The shelves of a hospital cart are 3 mm sheets whose edges lie in slots of the surrounding rails, and along each short side something must stop the sheet rattling and keep dirt out of the slot. The slot's mouth is 6.2 mm high through a 1.8 mm lip, with 0.5 mm chamfers at the rail's face, and opens to 11 mm behind; the sheet rests on the lower lip and reaches 5.3 mm in, which leaves 3.2 mm free above it. The rail is 350 mm long between two posts, the sheet ends 0.5 mm short of each post, the shelf is wiped daily with disinfectant, and 600 pieces a year are needed, six to a cart, pushed in by hand.

A soft strip can do both jobs if it is thicker than the gap. Its leg is 3.8 mm high in 3.2 mm, so it is squeezed by 0.6 and holds the sheet down on the lower lip. A barb 0.5 mm high hooks behind the upper lip, and the strip needs no glue.

The head stands 1.5 mm out of the slot. It reaches 2 mm above the mouth, past the 0.5 mm chamfer, and slopes at the top so that a cloth runs over it.

EPDM stands water and common disinfectants, and the constant section suits an extruded profile bought in coils. Cut to 344 mm, the strip would lie on the sheet for its whole length, but it would leave the slot open for 3 mm beside each post, 3.2 mm high above the sheet, and let dirt in there. It is therefore cut to 351 mm, 1 mm more than the rail, so that both ends press against the posts. Below the strip, the 0.5 mm between the sheet's end and each post stays open.

CAD program (CadQuery, mm):

```python
"""Short gasket."""

import cadquery as cq

LONG = 600
SHORT = 350
SLOT6 = dict(mouth=6.2, lip=1.8, wide=11, wall=3.4, deep=6.1, lead=0.5)  # 20 series profile, slot 6
CABLE_BAY = 14
GASKET_T, GASKET_HEAD, GASKET_BARB = 3.8, (1.5, 5.8), 0.5
GASKET_L = {"long": LONG - 2 * CABLE_BAY - 2, "short": SHORT + 1}  # the short one's ends press against the posts


def gasket_section():
    """x runs into the slot from the rail's face, y up from the slot's upper lip."""
    (head_w, head_h), lip = GASKET_HEAD, SLOT6["lip"]
    return [
        (-head_w, -GASKET_T),
        (lip + 2, -GASKET_T),
        (lip + 2, -GASKET_BARB),
        (lip, GASKET_BARB),
        (lip, 0),
        (0, 0),
        (0, head_h - GASKET_T),
        (-head_w / 2, head_h - GASKET_T),
        (-head_w, 0),
    ]


section = gasket_section()
length = GASKET_L["short"]

result = cq.Workplane("XY").workplane(offset=-length / 2).polyline(section).close().extrude(length)
```
